A plush puppy for children from four years up wears a gold tiara on its forehead. All sizes are in mm from the centre of the head: u across, v up, z toward the nose.

- The forehead's fur follows a sphere of radius 110.5 about (0, 6, -48).
- The brows below reach up to v = 19. Stay above them, under v = 60, and within 65 to each side.
- Keep clear of the bow and the ears too. The bow's wings hang down to about v = 53, at u = -13 and 7. The nearer ear's edge bows outward from about (60, 27) through (53, 40) up to (30, 53).
- It is tacked to the fur with thread at many points, so a needle must find places to loop round.
- It shows a gem in the middle and should look like fine lace.
- A child may fall on it face first, or chew it. Nothing may come off, and nothing may be hard or sharp.
- 300,000 a year.

The fall and the chewing decide the material: a soft gold TPE that bends under a face. Injection moulding gives the lace, the setting and the gem in one piece, so there is no small part to come loose.

The back lies on the 110.5 sphere, so the tiara rests on the fur without bending. It spans about 113 by 35 mm, and its lowest beads end at v = 20.3, clear of the brows. The gem's setting passes the bow with over 1 to spare, and the outermost leaf passes the ear with about 3. Stems 2.2 wide tie the leaves together. The leaves are open in the middle, which gives the thread its loops and the piece its lace look.

Left open, some slits between stems and leaves would narrow to under 0.1, and steel under 0.6 thick can't stand 2.8 high in a mould. So the small gaps that stems and leaves shut in are filled, and short ties close the narrow slits at the lace's edge, at the heart and beside the bone. The gaps that remain are at least 0.6 wide. Only the notches between neighbouring outlines still run to a point, over about 1, and there the steel widens at once behind it. The openings in the leaves are 1.2 or wider, and stay.

The body is 2.8 thick. Hollows 0.7 deep inside the larger leaves leave raised rims that catch the light, and the fields inside the bone and round the gem are sunk by 1.0, to 1.8. The gem's table stands 0.6 above the rest. A separate stone would need glue that could fail.

CAD program (FreeCAD, mm):

```python
"""Tiara. The gem is relief in the same moulding, and its colour is left off."""

import math
import FreeCAD as App
import Part
from FreeCAD import Vector


def both_sides(half):
    """A whole outline from its right half, which starts and ends on the centre line."""
    return (*half, *((-u, v) for u, v in half[-2:0:-1]))


def polar(start, length, angle):
    return (start[0] + length * math.cos(math.radians(angle)), start[1] + length * math.sin(math.radians(angle)))


def bearing(a, b):
    return math.degrees(math.atan2(b[1] - a[1], b[0] - a[0]))


TIARA_BALL_AT, TIARA_BALL_R, TIARA_T, TIARA_RELIEF, DISH = (0, 6, -48), 110.5, 1.8, 1.0, 0.7
TIARA_LEAVES = ((15.5, 47, 9.5, 6, 100), (20.5, 43.5, 9.5, 6, 55), (13.8, 39.5, 9.5, 6, 112), (20.5, 37, 10.5, 6, 35), (27.5, 39, 13, 7.5, 52), (34, 37.5, 13, 7.5, 45), (40.5, 35.5, 12, 7, 40), (46, 32.5, 9, 5.5, 38), (50, 30, 8, 5, 35), (53.5, 26.5, 6.5, 4.5, 5),
                (25, 30.5, 9, 5.5, -15), (31.5, 29.5, 9, 5.5, -25), (37.5, 28, 9, 5.5, -36), (42.5, 26.5, 8.5, 5.5, -46), (47, 25, 7.5, 5, -50), (51, 23.5, 6, 4.5, -50))
TIARA_STEMS = (((0, 29), (14, 30), (25, 34), (39, 31.5), (51, 26.5)), ((13, 30), (16.5, 36), (17, 43)), ((8, 27), (20, 27), (31, 25.5), (41, 23.5)))
TIARA_BEADS = ((32.5, 23.5), (37, 22.5), (41, 22))
# Ties close slits that are too narrow for the mould's steel; the bone's runs through it to both sides.
TIARA_TIES = (((25.6, 29), (25.4, 26.6)), ((21.2, 43.2), (22.5, 39.9)), ((52, 29.8), (53.9, 27.4)), ((53.6, 26.3), (52.4, 23.1)), ((10.2, 41.4), (11.1, 43.3)))
BONE_TIE = ((-11.5, 28.4), (11.5, 28.4))
HEART = both_sides(((0, 28), (4, 34), (10, 40.5), (12, 46), (7, 50.5), (2, 48), (0, 46)))
HEART_HOLE = both_sides(((0, 33), (2.5, 36), (7.5, 41.5), (8.5, 45), (5.5, 47.5), (2.5, 44), (0, 40)))
BONE_V, GEM_V = 28.5, 49.5


def smooth(corners, count):
    """`count` points at even steps round a polygon whose corners are rounded off."""
    ring = [Vector(u, v, 0) for u, v in corners]
    for _ in range(4):
        ring = [a * f + b * (1 - f) for a, b in zip(ring, ring[1:] + ring[:1]) for f in (0.75, 0.25)]
    ring.append(ring[0])
    run = [0.0]
    for a, b in zip(ring, ring[1:]):
        run.append(run[-1] + (b - a).Length)
    points = []
    for k in range(count):
        s = run[-1] * k / count
        i = max(j for j in range(len(ring) - 1) if run[j] <= s)
        points.append(ring[i] + (ring[i + 1] - ring[i]) * ((s - run[i]) / (run[i + 1] - run[i])))
    return points


def loop(points):
    """A smooth closed curve through points."""
    curve = Part.BSplineCurve()
    curve.interpolate(Points=points, PeriodicFlag=True, Parameters=[float(k) for k in range(len(points) + 1)])
    return Part.Wire([curve.toShape()])


def patch(corners):
    """A flat face with a flowing outline."""
    return Part.Face(loop(smooth(corners, 4 * len(corners))))


def disc(at, d, start):
    """A disc whose outline starts at the angle `start`."""
    centre = Vector(at[0], at[1], 0)
    face = Part.Face(Part.Wire([Part.makeCircle(d / 2, centre)]))
    return face.rotated(centre, Vector(0, 0, 1), start)


def drop(a, ra, b, rb):
    """Two circles and their tangents."""
    way, lean = bearing(a, b), 90 - math.degrees(math.asin((ra - rb) / math.dist(a, b)))
    spots = [polar(a, ra, way + lean), polar(a, ra, way - lean), polar(b, rb, way - lean), polar(b, rb, way + lean)]
    p = [Vector(u, v, 0) for u, v in spots]
    back, front = Vector(*polar(a, ra, way + 180), 0), Vector(*polar(b, rb, way), 0)
    return Part.Face(Part.Wire([
        Part.Arc(p[0], back, p[1]).toShape(),
        Part.LineSegment(p[1], p[2]).toShape(),
        Part.Arc(p[2], front, p[3]).toShape(),
        Part.LineSegment(p[3], p[0]).toShape(),
    ]))


def leaf(u, v, length, width, way):
    """A drop that is round at its tip and narrow at its stalk."""
    stalk = max(width / 5, 0.6)
    return drop(polar((u, v), stalk - length / 2, way), stalk, polar((u, v), (length - width) / 2, way), width / 2)


def stroke(points, width):
    """Strips of even width from point to point."""
    return [drop(a, width / 2, b, width / 2) for a, b in zip(points, points[1:])]


def union(faces):
    """Overlapping flat faces as one, without seams: a plate less all that they leave free."""
    plate = Part.makePlane(140, 60, Vector(-70, 10, 0))
    free = plate.cut(faces)
    return plate.cut(free)


def prism(face, z0, z1):
    """A face of the XY plane drawn straight from z0 to z1."""
    return face.translated(Vector(0, 0, z0)).extrude(Vector(0, 0, z1 - z0)).removeSplitter()


def ball(radius):
    """A sphere whose poles and seam lie away from what is cut from its front."""
    sphere = Part.makeSphere(radius)
    sphere.Placement = App.Placement(Vector(*TIARA_BALL_AT), App.Rotation(Vector(1, 0, 0), 90))
    return sphere


def layer(outline, r0, r1):
    """What an outline cuts from the front of a spherical shell."""
    return Part.makeCompound([prism(f, 25, 80).common(ball(r1)).cut(ball(r0)) for f in outline.Faces])


def bone(at, length, knob, apart=4.4):
    x, y = (length - knob) / 2, apart / 2
    bar = Part.makePlane(2 * x, knob * 1.15, Vector(at[0] - x, at[1] - knob * 1.15 / 2, 0))
    knobs = [disc((at[0] + i * x, at[1] + j * y), knob, bearing((i, j), (0, 0))) for i in (-1, 1) for j in (-1, 1)]
    return union([bar] + knobs)


def dishes(leaves):
    """The hollows inside the rims of a half's leaves, and of their mirror images."""
    return [leaf(s * u, v, length - 1.7, width - 1.7, 90 + s * (way - 90)) for u, v, length, width, way in leaves if width > 5 for s in (1, -1)]


r = TIARA_BALL_R

lace = union([f for points in TIARA_STEMS + TIARA_TIES for f in stroke(points, 2.2)] + [leaf(*spec) for spec in TIARA_LEAVES] + [disc(at, 3.4, 90) for at in TIARA_BEADS])
lace = Part.Face(lace.Faces[0].OuterWire)  # fills the gaps that stems and leaves shut in
lace = lace.cut([leaf(u, v, length - 3.6, width - 3, way) for u, v, length, width, way in TIARA_LEAVES])
mirrored = lace.mirror(Vector(0, 0, 0), Vector(1, 0, 0))

emblem = patch(HEART).cut(patch(HEART_HOLE)).Faces
emblem += [leaf(0, GEM_V, 12, 8.5, 90), *bone((0, BONE_V), 20, 6).Faces, *stroke(BONE_TIE, 2.2)]

sunk, top = r + TIARA_T, r + TIARA_T + TIARA_RELIEF
tiara = layer(union(lace.Faces + mirrored.Faces + emblem), r, top)
for face in (bone((0, BONE_V), 17, 3), leaf(0, GEM_V + 0.2, 9.8, 6.5, 90)):
    tiara = tiara.cut(layer(face, sunk, top + 1))
tiara = tiara.cut(layer(union(dishes(TIARA_LEAVES)), top - DISH, top + 1))
for length, width, high in ((8.2, 5.2, top), (4.6, 2.8, top + 0.6)):  # the gem and its table
    tiara = tiara.fuse(layer(leaf(0, GEM_V + 0.4, length, width, 90), sunk - 0.5, high))

result = tiara
Part.show(result)
```
